The battery of a toy quadcopter slides in at the tail, and this door shuts it in. X points forward and Z up from the floor, from the craft's centre.
1. The mouth lies at X -26.5. The tail is 33.6 mm wide from Z 8.3 up; its side walls are 31.2 mm apart.
2. Those walls have 2.6 mm pivot holes at X -22.6, Z 12.2. Their lower rear corners are rounded to 4.1 mm, and the tail's bottom is cut away to X -20.6 for 2.1 mm beside each wall. The door opens 90° without touching the floor and stays captive.
3. A springy tongue above the mouth has its underside at Z 30.6 and an eye 3.6 mm wide from X -28.4 to -26.2. A nail lifts it.
4. The cell's rear face, 24 x 9 mm from Z 20.5, lies at the mouth. Its leads turn within 4.4 mm behind it, below Z 24.4 and between Y -8 and 9.2.
5. In a crash the cell pushes aft with 5 N.
6. Air must get in.
7. Make 100,000 a year.

The leads need 4.4 mm behind the cell, so the door is a dish 6 mm deep with 1.4 mm walls, which leaves 4.6 mm. Two ribs at 10.3 mm either side of the middle reach forward to the mouth and bear on the cell beside its leads.

To be captive, the door carries its pivots on two springy ears. Each pivot enters its hole by 1.0 mm, so an ear 8.5 mm long and 1.45 mm thick at the root must bend that far. The strain is 1.5 x 1.45 x 1.0 / 8.5², about 3%. Injection-moulded PP takes that once without harm. Only the leading side of each pivot is ramped, so it snaps in but finds a square face when pulled.

A 3 mm tooth on the top edge stands 0.9 mm into the eye. Its front is ramped to lift the tongue on closing; its rear is square, so the 5 N cannot cam it out. The upper face slopes away for the nail, and seven slots let in air.

The model, in FreeCAD:

```python
"""Battery door."""

import FreeCAD as App
import Part
from FreeCAD import Vector
from math import radians, tan

RIB = 1.1
DRAFT = 1.0
SHUT_OFF = 3  # draft of the openings in which cavity and core shut on each other
BAY_TOP = 31.6
TAIL_X = -26.5
TAIL_HALF = 16.8
TAIL_Z = 8.3
TAIL_INSIDE = 15.6
DOOR_DEEP, DOOR_T, DOOR_HALF, DOOR_TOP, DOOR_EDGE = 6, 1.4, TAIL_HALF - 0.2, 30.4, 2.5  # dished, so that the cell's leads can turn in it
DOOR_SLOPE = ((TAIL_X - DOOR_DEEP, 25.2), (TAIL_X - 2, DOOR_TOP))  # it falls away under the hasp, for a nail
STOP_Y, STOP_Z = 10.3, 21.5  # ribs that bear on the cell beside its leads
HINGE_IN = 3.9
PIVOT_D = 2.4
PIVOT_L = 1.2
PIVOT_RAMP = 40
HINGE_X, HINGE_Z = TAIL_X + HINGE_IN, TAIL_Z + HINGE_IN
EAR_Y, EAR_R, EAR_T, EAR_TIP, EAR_ROOT = TAIL_INSIDE - 0.2, 1.6, 1.45, 1.2, TAIL_X - DOOR_DEEP + DOOR_T
TOOTH_W, TOOTH_X, TOOTH_TOP = 3, TAIL_X - 1.8, BAY_TOP - 0.1  # its rear face is square, and 0.9 deep in the hasp


def slope(angle):
    return tan(radians(angle))


def bar(x0, x1, y0, y1, z0, z1, draft=0.5):
    """A box that has these sizes at x0 and narrows toward x1."""
    high, way = abs(x1 - x0), 1 if x1 > x0 else -1
    less = high * slope(draft)
    a, b = sorted((-way * y0, -way * y1))
    wedge = Part.makeWedge(a, 0, z0, z0 + less, a + less, b, high, z1, z1 - less, b - less)
    wedge.rotate(Vector(0, 0, 0), Vector(0, 0, 1), -90 * way)
    wedge.translate(Vector(x0, 0, 0))
    return wedge


def trim(shape, point, normal):
    """The part of the shape that lies on the normal's side of a plane."""
    space = Part.makeBox(100, 100, 100, Vector(-50, -50, 0))
    space.Placement = App.Placement(point, App.Rotation(Vector(0, 0, 1), normal))
    return shape.common(space).Solids[0]


def door_dish(inset=0.0):
    """The door's outside; with an inset, the room in it."""
    (x0, z0), (x1, z1) = DOOR_SLOPE
    inward = Vector(z1 - z0, 0, x0 - x1).normalize()
    dish = bar(TAIL_X + 0.3 * bool(inset), TAIL_X - DOOR_DEEP + inset, inset - DOOR_HALF, DOOR_HALF - inset, TAIL_Z + inset, DOOR_TOP - inset, DRAFT)
    dish = trim(dish, Vector(x0, 0, z0) + inward * inset, inward)
    return dish.makeFillet(DOOR_EDGE - inset, [e for e in dish.Edges if e.CenterOfMass.x < TAIL_X - 0.01])


def ear_notch(side):
    """The door's lower corner is open, so that the ear in it can bend."""
    return bar(TAIL_X + 1, EAR_ROOT, side * (EAR_Y - EAR_T - 1.4), side * (DOOR_HALF + 1), TAIL_Z - 1, HINGE_Z + EAR_R + 1.3, SHUT_OFF)


def tooth_plan():
    """The tooth's flanks; it narrows aft."""
    return bar(TAIL_X, TOOTH_X, -TOOTH_W / 2, TOOTH_W / 2, DOOR_TOP - 2 * DOOR_T, TOOTH_TOP + 1, SHUT_OFF)


def slot(y, z, long, wide):
    """An upright slot through the door's floor."""
    r, h = wide / 2, (long - wide) / 2
    a, b = Vector(EAR_ROOT, y - r, z - h), Vector(EAR_ROOT, y + r, z - h)
    c, d = Vector(EAR_ROOT, y + r, z + h), Vector(EAR_ROOT, y - r, z + h)
    wire = Part.Wire([
        Part.Arc(a, Vector(EAR_ROOT, y, z - h - r), b).toShape(),
        Part.LineSegment(b, c).toShape(),
        Part.Arc(c, Vector(EAR_ROOT, y, z + h + r), d).toShape(),
        Part.LineSegment(d, a).toShape(),
    ])
    return Part.Face(wire).extrude(Vector(-DOOR_T, 0, 0))


def make_battery_door():
    """Hinged at its foot on two springy ears; a tooth on its top edge clicks into the hasp, which is lifted to open it."""
    points = [(TOOTH_X, DOOR_TOP - DOOR_T), (TAIL_X, DOOR_TOP - DOOR_T / 2), (TAIL_X, DOOR_TOP), (TOOTH_X + 0.6, TOOTH_TOP), (TOOTH_X, TOOTH_TOP)]
    profile = Part.makePolygon([Vector(x, -TOOTH_W, z) for x, z in points + points[:1]])
    tooth = Part.Face(profile).extrude(Vector(0, 2 * TOOTH_W, 0)).common(tooth_plan())

    door = door_dish().cut([door_dish(DOOR_T), ear_notch(1), ear_notch(-1)]).removeSplitter()
    door = door.cut([slot(3 * i, 15.5, 6, 1.2) for i in range(-3, 4)])
    door = door.fuse(tooth).removeSplitter()
    ear = door_ear()
    room = door_dish(DOOR_T / 2)
    for side in (1, -1):
        stop = bar(EAR_ROOT - 0.5, TAIL_X, side * STOP_Y - RIB / 2, side * STOP_Y + RIB / 2, STOP_Z, DOOR_TOP).common(room)
        door = door.fuse(stop).removeSplitter()
        door = door.fuse(ear if side > 0 else ear.mirror(Vector(0, 0, 0), Vector(0, 1, 0))).removeSplitter()
    return door


def door_ear():
    """The left ear with its pivot. Only the pivot's leading side is ramped: it snaps in, and a pull finds a square face."""
    pivot = Part.makeCylinder(PIVOT_D / 2, PIVOT_L, Vector(HINGE_X, EAR_Y, HINGE_Z), Vector(0, 1, 0))
    pivot = trim(pivot, Vector(HINGE_X + PIVOT_D / 2, EAR_Y + 0.1, 0), Vector(-slope(PIVOT_RAMP), -1, 0))

    a, b = Vector(EAR_ROOT - 0.3, EAR_Y, HINGE_Z - EAR_R), Vector(HINGE_X, EAR_Y, HINGE_Z - EAR_R)
    c, d = Vector(HINGE_X, EAR_Y, HINGE_Z + EAR_R), Vector(EAR_ROOT - 0.3, EAR_Y, HINGE_Z + EAR_R)
    wire = Part.Wire([
        Part.LineSegment(a, b).toShape(),
        Part.Arc(b, Vector(HINGE_X + EAR_R, EAR_Y, HINGE_Z), c).toShape(),
        Part.LineSegment(c, d).toShape(),
        Part.LineSegment(d, a).toShape(),
    ])
    ear = Part.Face(wire).extrude(Vector(0, -EAR_T - 0.1, 0))
    ear = trim(ear, Vector(EAR_ROOT, EAR_Y - EAR_T, 0), Vector(EAR_TIP - EAR_T, HINGE_X + EAR_R - EAR_ROOT, 0))
    return ear.fuse(pivot).removeSplitter()


result = make_battery_door()
Part.show(result)
```
